- Slides on the floor under the nose or tail of a two-wheeled toy robot, and must also build as a round 2 × 2 brick.
- Datum: its lowest plane and the upright stem's axis. The floor leans 5° to that plane.
- Stem: a cross axle, 4.75 mm over 1.85 mm ribs, from above. It ends 0.5 mm above the plane at the nose and 2.5 mm at the tail.
- Room at the nose: a 7.4 mm collar on the stem begins 11.9 mm up. From 8 mm up, neighbours leave a radius of 7.87 mm.
- Brick fit: 4.8 mm studs, 1.7 mm high, at 8 mm square pitch, above and below.
- Load: up to 8 N, the robot's whole weight, at 0.34 m/s on smooth floors.
- Pushed on by hand; 200,000 needed yearly.

The neighbours leave a radius of 7.87 mm, so the brick is 15.8 mm across at its foot and narrows to 15.6 mm at the top. That draft also frees it from the mould. It is 9.6 mm high plus 1.7 mm of stud, 11.3 mm in all, and clears the collar by 0.6 mm.

At 8 mm pitch the studs' outer corners would stand past the circle, so they are trimmed to it.

The underside is hollow with a 1.3 mm wall, notched where studs from below enter. A 6.6 mm tube in the middle holds the cross hole. The stem stands in it for 7 mm at the tail and 9 mm at the nose. The hole widens by 0.1 mm from its middle to each end, so it grips only within 2.4 mm of the middle, less than 5 mm in all.

With a floor that leans 5°, one edge of the rim does the sliding. The notches break through the rim, so the skid is pushed on with this edge between two of them.

ABS matches other bricks for stud grip. The mould parts at the lower rim, and the pins for the cross hole meet half way. Where the notches break through the rim, the mould's halves shut on each other along the openings' sides. At the notches' own draft of 0.6° the halves would rub, wear and let flash through. So each opening is a gap 3.2 mm wide at the foot with sides that lean 3°, which widens it by 0.09 mm a side from its top to the foot. The notches themselves keep 0.6°: at 3° they would grip a stud over only about half its height.

The model, in OpenSCAD:

```openscad
// Skid. A round 2 x 2 brick.

$fn = 96;

PITCH = 8;
CROSS_D = 4.7;
CROSS_RIB = 1.8;
BUSH_WAIST_D = 6.6;
DRAFT = 0.6;
SHUT_OFF = 3;     // the lean of the sides on which the mould's halves shut
NOTCH_GAP = 3.2;  // the width between them at the foot
SKID_D = 15.8;
SKID_H = 9.6;
SKID_WALL = 1.3;
STUD_D = 4.8;
STUD_H = 1.7;
STUD_BORE = 2.4;
EPS = 0.01;

// A round post or hole along Z that has its diameter at start, and widens toward end.
module post(diameter, start, end, angle = DRAFT) {
    length = abs(end - start);
    near = diameter / 2;
    far = near + length * tan(angle);
    translate([0, 0, min(start, end)])
        cylinder(h = length, r1 = end > start ? near : far, r2 = end > start ? far : near);
}

// Two crossed bars along X and Y, with the child as their upright section.
module cross(length) {
    for (a = [0, 90])
        rotate([90, 0, a])
            linear_extrude(length, center = true)
                children();
}

// A cross hole: tight at z = 0, opening toward both ends.
module cross_hole(length) {
    h = length / 2 + EPS;
    opening = h * tan(DRAFT);
    r = CROSS_D / 2;
    w = CROSS_RIB / 2;
    intersection() {
        rotate_extrude()
            polygon([[0, -h], [r + opening, -h], [r, 0], [r + opening, h], [0, h]]);
        cross(2 * CROSS_D)
            polygon([
                [-w - opening, -h], [w + opening, -h], [w, 0],
                [w + opening, h], [-w - opening, h], [-w, 0]
            ]);
    }
}

module stud_locations() {
    for (x = [-PITCH / 2, PITCH / 2], y = [-PITCH / 2, PITCH / 2])
        translate([x, y, 0])
            children();
}

module skid_room() {
    foot = NOTCH_GAP / 2 + EPS * tan(SHUT_OFF);
    top = NOTCH_GAP / 2 - STUD_H * tan(SHUT_OFF);

    post(SKID_D - 2 * SKID_WALL - 0.2, SKID_H - SKID_WALL, -EPS);
    stud_locations()  // notches for the studs of a brick below
        post(STUD_D, STUD_H, -EPS);
    rotate([0, 0, 45])  // the notches' openings through the wall
        cross(SKID_D + 1)
            polygon([[-foot, -EPS], [foot, -EPS], [top, STUD_H], [-top, STUD_H]]);
}

module studded_body() {
    intersection() {
        difference() {
            union() {
                post(SKID_D - 0.2, SKID_H, 0);
                stud_locations()
                    post(STUD_D - 0.04, SKID_H + STUD_H, SKID_H - EPS);
            }
            stud_locations()
                post(STUD_BORE, SKID_H, SKID_H + STUD_H + EPS);
        }
        post(SKID_D - 0.3, SKID_H + STUD_H, -EPS, 0.8);
    }
}

difference() {
    union() {
        difference() {
            studded_body();
            skid_room();
        }
        post(BUSH_WAIST_D, 0.2, SKID_H - SKID_WALL + EPS);
    }
    translate([0, 0, SKID_H / 2])
        cross_hole(SKID_H);
}
```
